A mower's cutter motor hangs in a round cup that rises and sinks through a well in the sealed housing. This part closes the ring-shaped gap between them.

- Datum: cutter axis; z from the ground, with the cutter at its lowest.
- Cup: 41 mm radius at its floor, z = 50, growing to 42 mm at the well's rim.
- Lower clamping gap: z = 48.4 to 50, under the cup's floor, from 37.5 mm radius outward.
- Upper clamping gap: z = 136.4 to 138, on the well's rim, up to 61 mm radius. The well is 58 mm in radius inside.
- Stroke: the cup rises 70 mm. It may also be pushed up at any time by what lies in its way.
- It must not hold the cutter up; the cutter sinks by its own weight, about 15 N.
- Grass juice, sun, water jets.
- Quantity: 20,000 a year.

A sliding seal round an 82 mm cup would drag against a weight of only 15 N, so the gap gets a folding wall instead. EPDM stands weather and water.

- It is moulded at the length of the lowest position, 86 mm between the flanges, where it rests without pull.
- Nine flanks of 1 mm wall fold between them. At the top of the stroke 86 − 70 = 16 mm remains, and the stacked flanks need 9.
- The folds run from 44 mm radius inside to about 52 mm outside. As moulded, that clears the cup by 2 mm and the well by nearly 6. At the top of the stroke the flanks, 11.8 mm long, lie almost flat and reach 11.7 mm across instead of 7. Shared between both sides, these 4.7 mm leave about 0.5 mm at the cup and 3.4 at the well, and the top fold, which hangs from the fixed flange, can brush the cup. The first mouldings must show that the cutter still sinks from there by its own weight.
- Both flanges are 2 mm thick and are squeezed to 1.6, so they seal without a separate gasket.

It is pressed between two halves round a core. The core leaves through the wide upper end, where the 44 mm folds stretch by 16% to pass its 51 mm ridges.

The part in CadQuery (millimetres):

```python
"""Bellows. Its lip is clamped between the cup and the guard, and its flange on the well's rim; at the highest cut its folds have 16 mm, and need 9."""

import math
import cadquery as cq

CUP_FLOOR = 50
BELLOWS_R, BELLOWS_FLANKS, BELLOWS_WALL, BELLOWS_LIP, LIP_T, LIP_GAP = (44, 51), 9, 1, 37.5, 2, 1.6  # both its flanges are squeezed to the gap
WELL_R = 61
CLAMP_Z = 138
WELL_TOP, GUARD_TOP = CLAMP_Z - LIP_GAP, CUP_FLOOR - LIP_GAP


def bellows_folds(depth=0):
    """(radius, z) along the folds from the lip up, at a share of the wall from the inside."""
    start, end = (GUARD_TOP + CUP_FLOOR + LIP_T) / 2, (WELL_TOP + CLAMP_Z - LIP_T) / 2
    rise = (end - start) / BELLOWS_FLANKS
    wall = BELLOWS_WALL * math.hypot(rise, BELLOWS_R[1] - BELLOWS_R[0]) / rise
    return [(BELLOWS_R[k % 2] + depth * wall, start + k * rise) for k in range(BELLOWS_FLANKS + 1)]


inside, outside = bellows_folds(), bellows_folds(1)
(heel, low), (neck, high) = outside[0], inside[-1]
bellows = (
    cq.Workplane("XZ")
    .polyline([
        (heel, low - LIP_T), (BELLOWS_LIP, low - LIP_T), (BELLOWS_LIP, low),
        *inside,
        (neck, high + LIP_T), (WELL_R - 0.3, high + LIP_T), (WELL_R - 0.3, high),
        *outside[::-1],
    ])
    .close()
    .revolve(360, (0, 0, 0), (0, 1, 0))
)

result = bellows
```
